In a robot's wrist this gear turns a drive through 90° at 1:1. Its mate has 32 teeth of module 2.5, and the point where the axes cross is the datum. A tube with a Ø35.02 seat ends 47 mm from the datum, with a 5 mm key over the 2 to 20 mm behind its end.

The gear also carries the inner ring of a ball bearing, 55 × 90 × 18 mm, which lies 49 to 67 mm from the datum with a 1 mm shim before it. Ahead of the bearing the housing's bore is Ø85. An inner shaft's hub of Ø30 turns separately inside and ends 42 mm from the datum. A 1 mm shim and a 4 mm thrust bearing, both Ø30 as well, fill the way from there to the tube's end. Peak torque is 54 N m, at up to 2,000 rpm in grease. 300 a year.

One piece has to be gear, hub and bearing journal, because the tube's seat and key lie inside the bearing's ring. It is turned from 16MnCr5, the teeth are milled, and it is case hardened before bore and journal are ground.

At 1:1 it has 32 teeth like its mate, on a pitch diameter of 80 mm. The teeth are stub height, 2 mm above the pitch cone, which makes the heel Ø82.8 and leaves 1.1 mm to the housing. With 14 mm of face the tooth force is about 54 / 0.035 = 1,540 N.

Behind the teeth a collar of Ø64 ends 48 mm from the datum. The shim goes against it and sets the depth of mesh. The Ø55.02 journal follows to 67 mm. Ground right up to the collar, it would end in the fillet that a grinding wheel leaves, and this would hold the shim off the collar. So a groove 0.3 mm deep is turned there before hardening, from 48 to 50 mm, where the shim and the chamfer of the bearing's ring cover it.

Inside, the Ø35 bore stops on a lip that meets the tube's end. From there forward the hole is Ø31 and clears the inner hub, its shim and the thrust bearing. The keyway runs through.

The part in CadQuery (millimetres):

```python
"""Large mitre pinion."""

import math
import cadquery as cq

FOREARM_LENGTH = 1402  # axis 3 to the wrist centre
BACKLASH = 0.04  # off each gear; mates are lapped together after hardening, a step that is left out
PRESS = 0.02  # a shaft over its hole
SHIM = 1  # chosen in steps of 0.1 to set a mitre pair or an end float
KEYS = {5: (5, 3, 2.3)}  # DIN 6885, by width: height, depth in the shaft, depth in the hub
BEARINGS = {"6011": (55, 90, 18), "AXK1730": (17, 30, 4)}  # bore, outside, width

REDUCER_4_OUTPUT = (190, 73)  # diameter, z
PILOT_DEPTH = 8  # a carrier in its link
TUBE_END = 1094
BEND_TUBE = (36, 22, 35)
SHAFT_KEY = 5
WRIST_BACK = TUBE_END + REDUCER_4_OUTPUT[1] - FOREARM_LENGTH
APEX_X = -160
MITRE_MODULE = 2.5
LARGE_MITRE = (32, 14, 46)  # teeth, face width, back
MITRE_ADDENDUM = 0.8 * MITRE_MODULE  # stub teeth
MITRE_HUB = (30, 42)
GRIND_RELIEF = (2, 0.3, 0.2)  # groove at the journal's foot, where the grinding wheel runs out: width, depth, easing of its corners
PRESSURE_ANGLE = math.radians(20)


def flank(module, pitch_r, radius):
    """Half the angle that an involute tooth takes up at a radius."""
    def involute(angle):
        return math.tan(angle) - angle
    return (math.pi * module / 2 - BACKLASH) / (2 * pitch_r) + involute(PRESSURE_ANGLE) - involute(math.acos(min(1, pitch_r * math.cos(PRESSURE_ANGLE) / radius)))


def mitre_point(teeth, across, height):
    """A point at the heel of a mitre gear whose apex is the origin; height is taken from the pitch cone."""
    r = MITRE_MODULE * teeth / 2
    return cq.Vector(r + height / math.sqrt(2), across, r - height / math.sqrt(2))


def mitre_flank(teeth):
    """Root, pitch point and tip of one side of a gap on +x, from the spur gear on the back cone."""
    cone = MITRE_MODULE * teeth / math.sqrt(2)
    radii = [cone + MITRE_MODULE * h for h in (-1, 0, 1.1)]
    angles = [math.pi * MITRE_MODULE / 2 / cone - flank(MITRE_MODULE, cone, r) for r in radii]
    return [(r * math.sin(a), r * math.cos(a) - cone) for r, a in zip(radii, angles)]


def mitre_toe(mitre):
    """How large the teeth are at their inner end, as a fraction of their size at the heel."""
    return 1 - mitre[1] * math.sqrt(2) / (MITRE_MODULE * mitre[0])


def mitre_gaps(mitre):
    """The gaps between the teeth, all round."""
    teeth = mitre[0]

    def section(size):
        left, right = ([mitre_point(teeth, side * u, v) * size for u, v in mitre_flank(teeth)] for side in (-1, 1))
        return cq.Wire.assembleEdges([
            cq.Edge.makeThreePointArc(*left),
            cq.Edge.makeLine(left[2], right[2]),
            cq.Edge.makeThreePointArc(*right[::-1]),
            cq.Edge.makeLine(right[0], left[0]),
        ])

    gap = cq.Solid.makeLoft([section(mitre_toe(mitre) - 0.02), section(1.02)], True)
    return cq.Workplane("XY").newObject(
        [gap.rotate(cq.Vector(0, 0, 0), cq.Vector(0, 0, 1), 360 * (k + 0.5) / teeth) for k in range(teeth)]
    )


def mitre_front(mitre):
    return math.ceil(mitre_point(mitre[0], 0, -1.6 * MITRE_MODULE).z * mitre_toe(mitre))


THRUST_D, THRUST_W = BEARINGS["AXK1730"][1:]
LIP_BORE = THRUST_D + 1  # round a thrust bearing
LARGE_SEAT = APEX_X - WRIST_BACK - PILOT_DEPTH - BEARINGS["6011"][2]
LARGE_END, LARGE_LIP, LARGE_SEAT_R = LARGE_SEAT + BEARINGS["6011"][2], MITRE_HUB[1] + SHIM + THRUST_W, (BEARINGS["6011"][0] + PRESS) / 2

teeth, _, back = LARGE_MITRE
toe, front = mitre_toe(LARGE_MITRE), mitre_front(LARGE_MITRE)
tip, pitch_d = mitre_point(teeth, 0, MITRE_ADDENDUM), MITRE_MODULE * teeth
lip_r, tube_r = LIP_BORE / 2, BEND_TUBE[2] / 2
shoulder = LARGE_SEAT - SHIM
relief_width, relief_depth, ease = GRIND_RELIEF
relief_r = LARGE_SEAT_R - relief_depth

pinion = (
    cq.Workplane("XZ")
    .polyline([
        # dished front, face cone and back cone
        (lip_r, front + 0.5),
        (lip_r + 0.5, front),
        (pitch_d * toe - front, front),
        (tip.x * toe, tip.z * toe),
        (tip.x, tip.z),
        (pitch_d - back, back),
        # hub and grinding relief
        (32, back),
        (32, shoulder),
        (relief_r + ease, shoulder),
        (relief_r, shoulder + ease),
        (relief_r, shoulder + relief_width - ease),
        (relief_r + ease, shoulder + relief_width),
        # journal
        (LARGE_SEAT_R, shoulder + relief_width),
        (LARGE_SEAT_R, LARGE_END - 0.5),
        (LARGE_SEAT_R - 0.5, LARGE_END),
        # bore
        (tube_r + 0.5, LARGE_END),
        (tube_r, LARGE_END - 0.5),
        (tube_r, LARGE_LIP),
        (lip_r, LARGE_LIP),
    ])
    .close()
    .revolve(360, (0, 0, 0), (0, 1, 0))
)

pinion = pinion.cut(mitre_gaps(LARGE_MITRE))

# A DIN 6885 keyway through the hub, on +x
keyway = cq.Workplane("XY").box(tube_r + KEYS[SHAFT_KEY][2], SHAFT_KEY, LARGE_END, centered=(False, True, False))
pinion = pinion.cut(keyway)

result = pinion
```
